A drone holds its height by a barometer chip on its flight board, and gusts from the rotors or light through the shell upset the reading. Something must shield the chip yet let the air's pressure through. The chip is at most 3 mm square and 1 mm high, and its centre lies 4 mm from the board's long edge; the nearest connector begins 7.7 mm from that centre, along the edge. There is ample height above. The need is 100,000 a year.

The shield has to slow moving air without sealing the chip off, which open-cell foam does: pressure passes through the cells, while gusts and light are held back. A moulded cap with a small hole would also work, but it needs a tool and a way to fix it.

I make the pad 6 x 6 mm, which covers the chip with at least 1.5 mm all round for the glue that holds it to the board. It ends 1 mm inside the board's edge and well short of the connector. At 3 mm thick it still has about 2 mm of foam over the chip. The corners are rounded by 1 mm. The pad has no recess, as soft foam gives way round so small a chip, and so it can be cut from sheet on a steel-rule die.

CAD program (build123d, mm):

```python
"""Barometer foam."""

import math
from build123d import *

DRAFT = 1.0


def outline(corners, inset=0.0):
    """A sketch through corners (x, y, radius if rounded), drawn in by inset."""
    if sum(a[0] * b[1] - a[1] * b[0] for a, b in zip(corners, corners[1:] + corners[:1])) < 0:
        corners = corners[::-1]
    points, moved = [Vector(c[:2]) for c in corners], []
    for k, corner in enumerate(corners):
        before, after = (points[k] - points[k - 1]).normalized(), (points[(k + 1) % len(points)] - points[k]).normalized()
        inward = Vector(0, 0, 1).cross(before + after) / (1 + before.dot(after))
        radius = corner[2] - inset * math.copysign(1, before.cross(after).Z) if len(corner) > 2 and corner[2] else 0
        moved.append((points[k] + inward * inset, radius))
    edges, ends = [], []
    for k, (corner, radius) in enumerate(moved):
        back, on = (moved[k - 1][0] - corner).normalized(), (moved[(k + 1) % len(moved)][0] - corner).normalized()
        half = math.radians(back.get_angle(on)) / 2
        reach = radius / math.tan(half) if radius > 0.15 else 0
        ends.append((corner + back * reach, corner + on * reach))
        if reach:
            edges.append(Edge.make_three_point_arc(ends[-1][0], corner + (back + on).normalized() * radius * (1 / math.sin(half) - 1), ends[-1][1]))
    edges += [Edge.make_line(ends[k - 1][1], ends[k][0]) for k in range(len(ends))]
    face = Face(Wire(edges))
    return face if face.normal_at().Z > 0 else -face


def rect(x0, x1, y0, y1, radius=0.0):
    return outline([(x0, y0, radius), (x1, y0, radius), (x1, y1, radius), (x0, y1, radius)])


def prisms(sketches, z0, z1, angle=DRAFT, level=None):
    """Extrusions from z0 to z1 that narrow that way by the draft angle, and have the sketch's size at level."""
    solids = []
    for sketch in sketches if isinstance(sketches, list) else [sketches]:
        for face in sketch.faces():
            solid = Solid.extrude(Pos(0, 0, z0) * face, (0, 0, z1 - z0))
            if angle:
                sides = [f for f in solid.faces() if abs(f.normal_at().Z) < 0.5]
                solid = solid.draft(sides, Plane((0, 0, z0 if level is None else level), z_dir=(0, 0, z1 - z0)), angle)
            solids.append(solid)
    return solids


def pad(sketches, z0, z1, angle=DRAFT, level=None):
    add(prisms(sketches, z0, z1, angle, level))


def block(w, l, h, radius=0.0):
    with BuildPart() as piece:
        pad(rect(-w / 2, w / 2, -l / 2, l / 2, radius), 0, h, 0)
    return piece.part


BAROMETER_FOAM = (6.0, 6.0, 3.0)

result = block(*BAROMETER_FOAM, 1)
```
